Job: the axle of a small friction joint, set by hand, in a mannequin's elbows and neck. Three per mannequin makes 30 a year.

Take the joint face of the fixed half as zero, with plus toward the turning half. The fixed half has a 10 mm bore with its floor at -4 mm and an M4 thread beyond; the screw is countersunk, 25 mm long, set with thread lock, and must not stand proud. The turning half runs on a plastic bush, bore 10.04 mm, whose flange ends at +8 mm. On that flange sit a shim and two disc springs, 20 mm across, which need exactly 3.5 mm of height to give their force: 660 N at the elbow, 235 N at the neck. The pocket around them is 21 mm across, and a cap closes it at +17.5 mm. Turning the joint must never loosen the screw.

The springs need a fixed height, so the axle bottoms in its seat and its head sets the 3.5 mm, however hard the screw is turned. The shim is picked at assembly to make up for the tolerances of the parts between. The screw then clamps metal to metal, tight enough to hold the axle against the springs' drag under its head.

It is a plain turned part in 303 stainless, which cuts cleanly and will not rust in the bush. The shank is 9.98 mm, a close running fit in the bush and a close fit in the seat. From the floor at -4 mm to the underside of the head at 11.5 mm, it is one diameter.

The head is 18 mm across and 2.5 mm thick. It covers the springs' inner edges and enters the 21 mm pocket with 1.5 mm all round, and its top at 14 mm leaves 3.5 mm to the cap. The countersink is 2.43 mm deep, so it ends within the head and the shank keeps its full 2.7 mm wall around the 4.5 mm bore. A 0.4 mm chamfer leads it into the bush.

The part in CadQuery (millimetres):

```python
"""Small axle."""

import cadquery as cq

EDGE = 0.4  # chamfer on the shank's end and on the head's rim
SUNK = 0.2  # countersunk heads lie this far under the face
axle, seat, screw, floor, stack, head = 10, 4, 4, 7, 3.5, 18
BUSH_WALL = 1
AXLE_HEAD = 2.5
CLEARANCE = {2.5: 2.9, 3: 3.4, 4: 4.5, 5: 5.5, 6: 6.6}


def countersink(screw):
    """Diameter of the 90 degree countersink for an ISO 10642 head."""
    return 2.24 * screw + 2 * SUNK


top = floor + BUSH_WALL + stack + AXLE_HEAD
r, bore, sink = axle / 2 - 0.01, CLEARANCE[screw] / 2, countersink(screw) / 2

points = [
    (sink, top),
    (bore, top - sink + bore),
    (bore, -seat),
    (r - EDGE, -seat),
    (r, EDGE - seat),
    (r, top - AXLE_HEAD),
    (head / 2, top - AXLE_HEAD),
    (head / 2, top - EDGE),
    (head / 2 - EDGE, top),
]

result = cq.Workplane("XZ").polyline(points).close().revolve(360, (0, 0), (0, 1))
```
